The equipment box of a vacuum lifter needs a floor between two steel side plates 452 mm apart. Positions are x, y from its centre.

On top stand a 9 kg pump on four M6 mounts, 140 × 132 apart about (-48, -100), a battery held at (170, -42) and (170, -168), and a switchgear plate held at (-127, 44) and (93, 44), all by M6 screws from above. A manifold hangs below from M6 screws at (±183, 150). Tubes and a cable pass in 18 mm grommets at (-150, 150), (20, 150), (150, 83), (105, 68), (105, -102) and (186, 57). An M4 earth stud sits at (165, 112).

A beam 80 wide runs under the middle, its top 10 below the floor's top. Covers hang at y ±188.5 and end at the beam's top. Their faces stop 5 mm short of the side plates, and the flanges that close this gap start 5 mm above the floor. Dust must stay out. 200 a year.

Only 10 mm separates the floor's top from the beam, and the nuts of two pump mounts lie above it. With 3 mm sheet and a 5 mm weld nut underneath, 2 mm stays free. That settles the thickness. The sheet is S235, laser-cut and welded between the side plates.

The long edges are folded down 22 mm. These lips stiffen the sheet under the pump, and their outer faces at ±188 mm stand 0.5 mm behind the covers and reach 12 mm below them. Alone they would not keep dust out: a 0.5 mm slit would stay open along each cover, and a hole about 5 mm square at each of the four corners, under the covers' flanges. So once the covers are on, a bead of neutral-cure silicone is run along each lower edge onto the lip and fills the corners. It is cut and renewed whenever a cover comes off.

Eight holes of 8 mm locate the collars of M6 weld nuts, since nobody can reach a loose nut above the beam. The manifold's two screws pass through 6.6 mm holes instead. The six grommet holes are all 18 mm, so one hole size serves both tube diameters and the cable.

CAD program (OpenSCAD, mm):

```openscad
// Floor.

$fn = 96;
eps = 0.01;

SIDES = [-1, 1];
CLEAR_6 = 6.6;
BEAM_W = 80;  // runs under the floor
PUMP_PORT_X = 105;  // in the beam's side walls, at half its height
SENSE_PORT_X = 150;
FILTER_PORT_X = 186;
WELD_NUT_6_HOLE = 8;  // DIN 929: its collar centres it in the hole
BOX_X = 232;
SIDE_T = 6;
INSIDE_X = BOX_X - SIDE_T;
FLOOR_T = 3;
FLOOR_Y = 188;
FLOOR_LIP = 22;  // silicone seals the covers' lower edges to the lips and fills the corners
GROMMET_HOLE = 18;
PUMP_FEET = [140, 132];
PUMP_AT = [-48, -100];
CHECK_L = 45;
STRAP_SCREW_Y = 63;
BATTERY_AT = [170, -105];
BOARD_X = -17;
BOARD_Y = 20;
BOARD_SCREW = [110, 24];
FLOOR_EARTH_AT = [165, 112];
FLOOR_EARTH_HOLE = 4;
MANIFOLD_W = 40;
MANIFOLD_Y = 150;
MANIFOLD_SCREW_X = 183;
MANIFOLD_SENSE_X = [-150, 20];
GRIP_SWITCH_X = 105;
GRIP_SWITCH_L = 42;
LEAD_BEND = 20;
FITTING_L = 23;
ELBOW_RISE = 17;
FILTER_LINE_Y = BEAM_W / 2 + ELBOW_RISE;

// The corners of a rectangle about the origin.
function grid(a, b) = [for (i = SIDES, j = SIDES) [i * a / 2, j * b / 2]];

MOUNT_XY = [for (p = grid(PUMP_FEET[0], PUMP_FEET[1])) PUMP_AT + p];
STRAP_XY = [for (s = SIDES) BATTERY_AT + [0, s * STRAP_SCREW_Y]];
BOARD_XY = [for (s = SIDES) [BOARD_X + s * BOARD_SCREW[0], BOARD_Y + BOARD_SCREW[1]]];
EAR_XY = [for (s = SIDES) [s * MANIFOLD_SCREW_X, MANIFOLD_Y]];
FLOOR_XY = concat(MOUNT_XY, STRAP_XY, BOARD_XY);
SMALL_GROMMET_XY = concat(
    [for (x = MANIFOLD_SENSE_X) [x, MANIFOLD_Y]],
    [
        [SENSE_PORT_X, BEAM_W / 2 + FITTING_L + LEAD_BEND],
        [GRIP_SWITCH_X, MANIFOLD_Y - MANIFOLD_W / 2 - GRIP_SWITCH_L - LEAD_BEND]
    ]
);
MAIN_GROMMET_XY = [
    [PUMP_PORT_X, -BEAM_W / 2 - CHECK_L - ELBOW_RISE],
    [FILTER_PORT_X, FILTER_LINE_Y]
];

// A rectangle between two heights, with its upper corners rounded.
module round_top(half_width, bottom, top, r) {
    hull() {
        for (s = SIDES)
            translate([s * (half_width - r), top - r])
                circle(r);
        translate([-half_width, bottom])
            square([2 * half_width, 1]);
    }
}

// The section of a sheet folded at right angles, inside radius t.
module folded(half_width, lip, t) {
    difference() {
        round_top(half_width, -lip, 0, 2 * t);
        round_top(half_width - t, -lip - eps, -t, t);
    }
}

module bore(points, d, depth) {
    for (p = points)
        translate([p[0], p[1], -depth - eps])
            cylinder(d = d, h = depth + 2 * eps);
}

difference() {
    rotate([90, 0, 90])
        linear_extrude(2 * INSIDE_X, center = true)
            folded(FLOOR_Y, FLOOR_LIP, FLOOR_T);
    bore(concat(SMALL_GROMMET_XY, MAIN_GROMMET_XY), GROMMET_HOLE, FLOOR_T);
    bore(FLOOR_XY, WELD_NUT_6_HOLE, FLOOR_T);
    bore(EAR_XY, CLEAR_6, FLOOR_T);
    bore([FLOOR_EARTH_AT], FLOOR_EARTH_HOLE, FLOOR_T);
}
```
